Joins a treadmill's hand bar, display stand and key housing to the cross tube that carries them. Datum: the cross tube's axis, on the centreline.

- Cross tube: steel, 69.85 mm across, running sideways under the part.
- Hand bar: steel, 25.4 mm across, lying on top, 178 mm behind. It takes 900 N downwards, 250 mm to one side.
- Two steel ribs, 6.35 mm thick, stand beneath at 52 mm to each side.
- Display stand: four M6 screws from above, 28 mm behind and 26 mm ahead, 85 mm to each side.
- Stop switch: two M4 screws from above, 145 mm behind, 21 mm to each side.
- Key housing: four 5.5 mm tapping screws from below, 150 mm behind at 70 mm to each side, and 98 mm behind at 102 mm.
- The housing's inner walls are about 92 mm from the centreline at 200 mm behind, and 140 mm at 88 mm behind.
- 3,000 a year.

Everything here sits on one level, so a flat plate does it. Laser cutting puts all ten screw holes in true relation to each other.

It is 6.35 mm S235, thick enough to take M6 and M4 threads directly. No nuts are needed under it, where they couldn't be reached once the console is closed. The key housing's screws come from below, so their holes are plain, 6.5 mm.

The bar's load bends the plate over the cross tube with 900 x 178 mm = 160 N m. As it acts 250 mm to one side, it also twists the plate with 900 x 250 mm = 225 N m. Across its full 236 mm the plate alone would see about 100 MPa from the bending and 70 MPa of shear from the twist, which is like 160 MPa together, but the bar would sag some 8 mm under the load. The ribs beneath take most of that.

The plate keeps its full width over the cross tube and under the display stand, then narrows to 144 mm at its edge behind the bar, to stay inside the key housing. Tube, ribs and bar are all welded to it.

The model, in FreeCAD:

```python
"""Saddle. x points ahead, with the cross tube's axis at x = 1618; z = 0 is the underside, 34.925 above that axis."""

import FreeCAD as App
import Part
from FreeCAD import Vector

SIDES = (1, -1)
PLATE_T = 6.35
SADDLE = [(1418, -72), (1530, -118), (1655, -118), (1655, 118), (1530, 118), (1418, 72)]
SADDLE_R = 6
POD_SCREWS = [(x, s * y) for x, y in ((1468, 70), (1520, 102)) for s in SIDES]
STOP_X = 1473
SWITCH_EARS = 21
STAND_BOLTS = [(x, y) for x in (1590, 1644) for y in (-85, 85)]


def drills(points, diameter):
    return [Part.makeCylinder(diameter / 2, PLATE_T + 2, Vector(x, y, -1)) for x, y in points]


outline = Part.makePolygon([Vector(x, y, 0) for x, y in SADDLE + SADDLE[:1]])
plate = Part.Face(outline).extrude(Vector(0, 0, PLATE_T))
corners = [e for e in plate.Edges if e.BoundBox.ZLength > PLATE_T / 2]
plate = plate.makeFillet(SADDLE_R, corners)

holes = drills(POD_SCREWS, 6.5)
holes += drills(STAND_BOLTS, 6)
holes += drills([(STOP_X, s * SWITCH_EARS) for s in SIDES], 4)

result = plate.cut(Part.makeCompound(holes))
Part.show(result)
```
